The driven wheel of a band saw gets its power through two SPA V-belts. This part is the large pulley on the wheel's hub. Its datum is the hub flange's face.

- Hub: a 110 mm spigot stands 45 mm up from the flange. M10 threads lie on a 140 mm circle; four of them, 90 degrees apart, are free for this part.
- Motor: 1440 rpm, with a pulley of 90 mm datum diameter. The wheel should turn at about 520 rpm.
- Belt planes: 10 and 25 mm from the datum.
- Torque: 70 N m running, 150 N m peak.
- A steel deck lies 73 mm above the datum.
- Concrete dust; 40 a year.

The speeds fix the size: 90 × 1440 / 520 is 249 mm, so the datum diameter is 250 mm. The rim stands 2.75 mm above it, at 255.5 mm. Two SPA grooves, 13.8 mm deep, lie in the given belt planes, and 35 mm of width leaves a full wall outside each. Their angle is 38 degrees, which an SPA pulley of more than 118 mm datum diameter needs, and they are 12.9 mm wide at the top. In a steeper groove, of 36 degrees, the belts would bear on the upper edges of their flanks and wear early.

At forty a year a casting pattern would not pay, so the pulley is turned from solid cast iron. The rim moves at 6.9 m/s, and 7200 × 6.9² is only 0.34 MPa of hoop stress, so iron is safe.

The body stays a plain disc between bore and grooves. The 110 mm bore centres it on the spigot, with chamfers at both ends. Four 11 mm holes on the 140 mm circle take the screws. Their heads end 45 mm above the flange, well below the deck.

The model, in CadQuery:

```python
"""Wheel pulley."""

import math
import cadquery as cq

CLEAR = {5: 5.5, 6: 6.6, 8: 9, 10: 11, 12: 13.5, 16: 17.5, 20: 22}
HUB_D = 110
HUB_CIRCLE = 140
BIG_PULLEY = 250
PULLEY_WIDE = 35
GROOVES, GROOVE_TOP, GROOVE_DEEP, GROOVE_OVER, GROOVE_ANGLE = (10, 25), 12.9, 13.8, 2.75, 38  # ISO 4183 SPA, for datum diameters over 118

GROOVE_FLOOR = GROOVE_TOP - 2 * GROOVE_DEEP * math.tan(math.radians(GROOVE_ANGLE / 2))


def pulley_rim(datum):
    """The (radius, z) corners of a rim with two SPA grooves."""
    r = datum / 2 + GROOVE_OVER
    rim = [(r, 0)]
    for z in GROOVES:
        rim += [(r, z - GROOVE_TOP / 2), (r - GROOVE_DEEP, z - GROOVE_FLOOR / 2), (r - GROOVE_DEEP, z + GROOVE_FLOOR / 2), (r, z + GROOVE_TOP / 2)]
    return rim + [(r, PULLEY_WIDE)]


r = HUB_D / 2
bores = (
    cq.Workplane("XY")
    .polarArray(HUB_CIRCLE / 2, 45, 360, 4)
    .circle(CLEAR[10] / 2)
    .extrude(PULLEY_WIDE)
)
pulley = (
    cq.Workplane("XZ")
    .polyline([(r, 1), (r + 1, 0), *pulley_rim(BIG_PULLEY), (r + 1.5, PULLEY_WIDE), (r, PULLEY_WIDE - 1.5)])
    .close()
    .revolve(360, (0, 0, 0), (0, 1, 0))
    .cut(bores)
)

result = pulley
```
